Two of these posts hold the bearing bridge of a dial indicator's gear train parallel to its main plate, 2.69 mm away, so 20,000 are needed a year. The brass plate is 2.3 mm thick there, with a 3 mm H7 through hole, and a dial lies flat on its far side. The bridge is 1.21 mm thick with a 2.6 mm hole, is held by an M1.6 x 3 pan screw with a 3.2 mm head, and must be guided sideways before the arbors' pivots enter their jewels, which happens over its last 0.7 mm of approach. Gear loads are only about 0.1 N, but the bridge comes off for service.

Spacing is what matters here, so the post is turned from free-cutting brass C360 with a 4.5 mm body whose two shoulders are 2.69 mm apart.

One end is a 3.03 mm seat pressed into the plate's 3 mm hole. It is 2.1 mm long in 2.3 mm of plate, so it can't lift the dial.

At the other end a 2.58 mm spigot locates the bridge with 0.02 mm of play. Its 1.1 mm length catches the bridge 0.4 mm before the pivots reach their jewels. It also ends 0.11 mm below the bridge's outer face, so the screw head clamps the bridge and not the spigot.

The M1.6 thread is 3.5 mm deep, and the 3 mm screw enters it by 2.9 mm. Both fitted ends have a small lead-in.

The part in FreeCAD (millimetres):

```python
"""Pillar."""

import FreeCAD as App
import Part
from FreeCAD import Vector

EDGE = 0.2
LEAD, LEAD_L = 0.07, 0.15  # lead-in of the spigot and the press seat
M1_6 = (1.6, 0.35)
BACK_T = 1.5
CASE_H = 12.1
PLATE_T = 1.8  # the main plate at its rim
PILOT_L = 0.5  # a step that makes the plate 2.3 mm thick at the pillars
BRIDGE_T = 1.21
BRIDGE_Z = 9.2
PILLAR_D = 4.5
PILLAR_TAP = 3.5
PILLAR_DRILL = 4.1
SPIGOT_D = 2.58
SPIGOT_L = 1.1
SOCKET_FIT_D = 3.03

PLATE_Z = BACK_T + CASE_H
PILOT_Z, DIAL_Z, BRIDGE_TOP = PLATE_Z - PILOT_L, PLATE_Z + PLATE_T, BRIDGE_Z + BRIDGE_T
START = BRIDGE_TOP - SPIGOT_L
SHOULDER = PILOT_Z - START
LENGTH = DIAL_Z - EDGE - START


def tapped_hole(thread, tap, drill):
    """The room that a blind tapped hole takes, down from 0."""
    d, core = thread[0], thread[0] - thread[1]
    down = Vector(0, 0, -1)
    return Part.makeCylinder(d / 2, tap, Vector(0, 0, 0), down).multiFuse([
        Part.makeCylinder(core / 2, drill, Vector(0, 0, 0), down),
        Part.makeCone(core / 2, 0, 0.3 * core, Vector(0, 0, -drill), down),
    ])


pillar = Part.makeCone(SPIGOT_D / 2 - LEAD, SPIGOT_D / 2, LEAD_L).multiFuse([
    Part.makeCylinder(SPIGOT_D / 2, SPIGOT_L - LEAD_L, Vector(0, 0, LEAD_L)),
    Part.makeCylinder(PILLAR_D / 2, SHOULDER - SPIGOT_L, Vector(0, 0, SPIGOT_L)),
    Part.makeCylinder(SOCKET_FIT_D / 2, LENGTH - LEAD_L - SHOULDER, Vector(0, 0, SHOULDER)),
    Part.makeCone(SOCKET_FIT_D / 2, SOCKET_FIT_D / 2 - LEAD, LEAD_L, Vector(0, 0, LENGTH - LEAD_L)),
])
hole = tapped_hole(M1_6, PILLAR_TAP, PILLAR_DRILL).rotated(Vector(0, 0, 0), Vector(1, 0, 0), 180)
pillar = pillar.cut(hole).removeSplitter()

result = pillar
Part.show(result)
```
